This is the core of the column that carries a sorting robot's deck. It stands between two aluminium plates whose facing surfaces are 372.5 mm apart, each with a 36 mm hole on the axis. Four upright aluminium ribs, 4 mm thick, join it on the deck's diagonals, with their inner edges 40 mm from the axis. A slip ring 35 mm across fills the lowest 52 mm inside, and a plugged cable runs up from there. At the foot the column takes up to 141 N m of bending, from a parcel at the deck's edge and a person pushing, and 100 N m of twist when the deck swings hard. It will be painted. 1,000 a year.

The column has to resist twist and leave a free way for the cable, which calls for a closed tube. A 60 mm square extrusion in 6063-T6 only needs sawing to 372.5 mm.

Square suits the ribs. With a 6 mm corner radius, each corner lies 39.9 mm from the axis, so a rib's edge at 40 mm meets it with almost no gap to weld. The order must state that radius: common stock tube has nearly sharp corners, up to 42.4 mm from the axis, and would foul the ribs by 2.4 mm. If no stockist has the rounded section, it needs a die of its own, for about 370 m a year. A round tube would have to be 80 mm across to reach the same ribs.

The 3 mm wall leaves 54 mm inside, 9.5 mm clear round the slip ring. Without any help from the ribs, 141 N m on about 11,700 mm³ gives 12 MPa. The twist adds 100,000/(2 × 57² × 3) = 5 MPa of shear. Both are low even for metal softened by welding. The tube has no holes, since the cable enters and leaves through the end plates.

The part in CadQuery (millimetres):

```python
"""Column tube."""

import cadquery as cq

DISC_TOP = 215
BLANK_T, FACING = 8, 1.5  # disc and head plate are faced after welding
TUBE_W, TUBE_CORNER = 60, 6
TUBE_WALL = 3
DECK_Z = 592
COVER_T = 2  # the deck's two bottom covers
HEAD_TOP = DECK_Z + COVER_T
HEAD_T = BLANK_T - FACING
HEAD_Z = HEAD_TOP - HEAD_T
COLUMN_H = HEAD_Z - DISC_TOP


def make_column_tube():
    bore_w = TUBE_W - 2 * TUBE_WALL
    tube = cq.Workplane("XY").rect(TUBE_W, TUBE_W).extrude(COLUMN_H)
    tube = tube.edges("|Z").fillet(TUBE_CORNER)
    bore = cq.Workplane("XY").rect(bore_w, bore_w).extrude(COLUMN_H)
    bore = bore.edges("|Z").fillet(TUBE_CORNER - TUBE_WALL)
    return tube.cut(bore)


result = make_column_tube()
```
